- End piece of a tube that blows disinfectant mist out of a robot. It should speed the mist up a little, and unscrew by hand for cleaning.
- Datum: the shoulder on the tube where the thread begins, mm.
- Tube: polypropylene, 18 outside, 12 bore. Its neck is 14 long, threaded M16 × 1, with a thread run-out of 2 at the shoulder.
- The tube rises 21 degrees outward.
- Air pressure under 1 mbar; no load but a hand's grip.
- It is wet with disinfectant all night.
- 200 a year, two per robot.

Everything here is round about one axis, so the nozzle is turned from polypropylene bar, like the tube in material and equally safe in the liquid.

It is 20 mm across and 24 mm long: 1 mm proud of the tube all round for the fingers, with 2 mm of wall outside the thread. A recess, 16.5 mm wide and 2.5 mm deep, clears the thread's run-out, so the nozzle closes fully on the tube's shoulder. The threaded bore is 17.5 mm deep against a 14 mm neck, so it never bottoms first.

The outlet narrows from the tube's 12 mm to 10 mm. The area falls to 69%, so the mist leaves about 1.4 times as fast. Outside, the last 5 mm taper to 15 mm, leaving a 2.5 mm lip that won't chip.

CAD program (CadQuery, mm):

```python
"""Nozzle."""

import cadquery as cq

NOZZLE_D, NOZZLE_L, NOZZLE_BORE, NOZZLE_TAPER = 20, 24, 10, 5
STALK_NECK_D = 16
NOZZLE_DEEP, NOZZLE_MOUTH = 17.5, (16.5, 2.5)

r, bore, seat = NOZZLE_D / 2, NOZZLE_BORE / 2, STALK_NECK_D / 2
mouth_d, mouth_depth = NOZZLE_MOUTH

nozzle = (
    cq.Workplane("XZ")
    .polyline([
        (seat, 0),
        (r, 0),
        (r, NOZZLE_L - NOZZLE_TAPER),
        (r - NOZZLE_TAPER / 2, NOZZLE_L),
        (bore, NOZZLE_L),
        (bore, NOZZLE_DEEP),
        (seat, NOZZLE_DEEP),
    ])
    .close()
    .revolve(360, (0, 0, 0), (0, 1, 0))
    .cut(cq.Workplane("XY").circle(mouth_d / 2).extrude(mouth_depth))  # clears the run-out of the stalk's thread
)

result = nozzle
```
